This is the outboard half of a split wheel for a tubeless 12 x 5.00-6 tyre; the yearly need is 120. From the wheel's middle plane, the inboard half meets it 4 mm inboard, where an O-ring of 88 mm bore and 2 mm section in that half needs a plain face. Five M5 screws on a 62 mm circle come from the inboard half and hold the two together against 1.5 bar. Midway between them, five M8 x 30 screws pass outside-in to a hub, whose flange face is 9 mm inboard and 12 mm thick; its spigot is 35.9 mm in diameter. The bead seat is 152.4 mm with a 5° taper, and the flange is 164 mm across with its outer face at 50 mm. A snap-in valve needs an 8.8 mm hole reached from outside. Bumps give 1,620 N, in wet and grit.

The part is round apart from its holes, so it is turned from a sawn disc of 6061-T6, with all holes drilled in a jig. At this volume a casting would bring a pattern and the risk of pores that leak air.

The web runs from the joint to 9 mm outboard, 13 mm thick. That puts the M8 heads where 30 mm screws just fill the hub's flange. The M5 threads are blind, 8.5 mm deep. They and the M8 holes lie inside the O-ring, so no air path leads outside.

At worst the air acts on the whole side of a 300 mm tyre outside the O-ring, about 64,000 mm². At 1.5 bar that is 9.6 kN, or 1.9 kN a screw, which an M5 holds at about 136 MPa.

Outside, the rim is a deep dish. Its mouth is 132 mm wide, and a cone with a wall of about 4 mm leads down to a 94 mm floor. The cone gives the valve a seat that faces outward. A hump inboard of the seat, 1.2 mm above the seat's inboard edge and 0.5 mm above its 152.4 mm edge at the flange, keeps the bead from slipping off.

CAD program (CadQuery, mm):

```python
"""Outer rim."""

import math
import cadquery as cq

PITCH = {3: 0.5, 4: 0.7, 5: 0.8, 6: 1, 8: 1.25}
CLEARANCE = {3: 3.4, 4: 4.5, 5: 5.5, 6: 6.6, 8: 9}
LEAD_IN = 0.5
RIM_D, RIM_HALF, RIM_LIP = 164, 50, 5
BEAD_D, BEAD_W, BEAD_TAPER, HUMP = 152.4, 8.5, 5, 0.5  # 6 inch bead seat
DISH_D, DISH_STEP, DISH_FLOOR_D, DISH_FLOOR, DISH_WELL = 132, 30, 94, 9, 17  # heights from the wheel's middle
STUD_CIRCLE, STUDS, SPIGOT_D = 62, 5, 36
VALVE_D = 8.8  # ETRTO rim hole for small snap-in valves
RIM_JOINT = 4


def tap(body, d, depth, z, start):
    """Blind threads, with the core hole two pitches deeper."""
    spots = body.copyWorkplane(cq.Workplane("XY", origin=(0, 0, z)))
    body = spots.polarArray(STUD_CIRCLE / 2, start, 360, STUDS).circle(d / 2).cutBlind(depth)
    spots = body.copyWorkplane(cq.Workplane("XY", origin=(0, 0, z)))
    return spots.polarArray(STUD_CIRCLE / 2, start, 360, STUDS).circle((d - PITCH[d]) / 2).cutBlind(depth + 2 * PITCH[d])


def rim_half(joint, web, dish):
    """z runs from the wheel's middle toward this half's flange. The bead sits on a tapered seat, between the flange and a hump.
    joint and web: the faces of the disc in the middle; dish: the open side, from the flange's face down to the web."""
    spigot, bead, lip = SPIGOT_D / 2, BEAD_D / 2, RIM_HALF - RIM_LIP
    toe, well = lip - BEAD_W, DISH_FLOOR_D / 2 + 3
    section = [
        (spigot, joint + LEAD_IN), (spigot + LEAD_IN, joint), (well, joint), (well, web + 5),
        (bead + HUMP, toe - 4), (bead + HUMP, toe - 2),
        (bead - BEAD_W * math.tan(math.radians(BEAD_TAPER)), toe), (bead, lip),
        (RIM_D / 2, lip), (RIM_D / 2, RIM_HALF - 1), (RIM_D / 2 - 1, RIM_HALF),
        *dish, (spigot + LEAD_IN, web), (spigot, web - LEAD_IN),
    ]
    return (
        cq.Workplane("XZ")
        .polyline(section).close()
        .revolve(360, (0, 0, 0), (0, 1, 0))
        .edges("%CIRCLE").filter(lambda e: abs(e.Center().z - lip) < 1e-3)
        .fillet(2)
        .copyWorkplane(cq.Workplane("XY", origin=(0, 0, web)))
        .polarArray(STUD_CIRCLE / 2, 0, 360, STUDS)
        .circle(CLEARANCE[8] / 2)
        .cutBlind(joint - web)
    )


# square to the dish's sloping wall, midway between two studs
VALVE_SEAT = cq.Plane(
    origin=((DISH_D + DISH_FLOOR_D) / 4, 0, (DISH_STEP + DISH_WELL) / 2),
    xDir=(0, 1, 0),
    normal=(DISH_WELL - DISH_STEP, 0, (DISH_D - DISH_FLOOR_D) / 2),
)

mouth, floor = DISH_D / 2, DISH_FLOOR_D / 2
part = rim_half(-RIM_JOINT, DISH_FLOOR, [(mouth + 1, RIM_HALF), (mouth, RIM_HALF - 1), (mouth, DISH_STEP), (floor, DISH_WELL), (floor, DISH_FLOOR + 1), (floor - 1, DISH_FLOOR)])

valve_hole = (
    cq.Workplane(VALVE_SEAT)
    .workplane(offset=1)
    .circle(VALVE_D / 2)
    .extrude(-8)
    .rotate((0, 0, 0), (0, 0, 1), 180 / STUDS)
)
part = part.cut(valve_hole)

# The rim screws hold the halves together against the air, from inboard, where the hub's flange covers them while the wheel is on.
part = tap(part, 5, 8.5, -RIM_JOINT, 180 / STUDS)

result = part
```
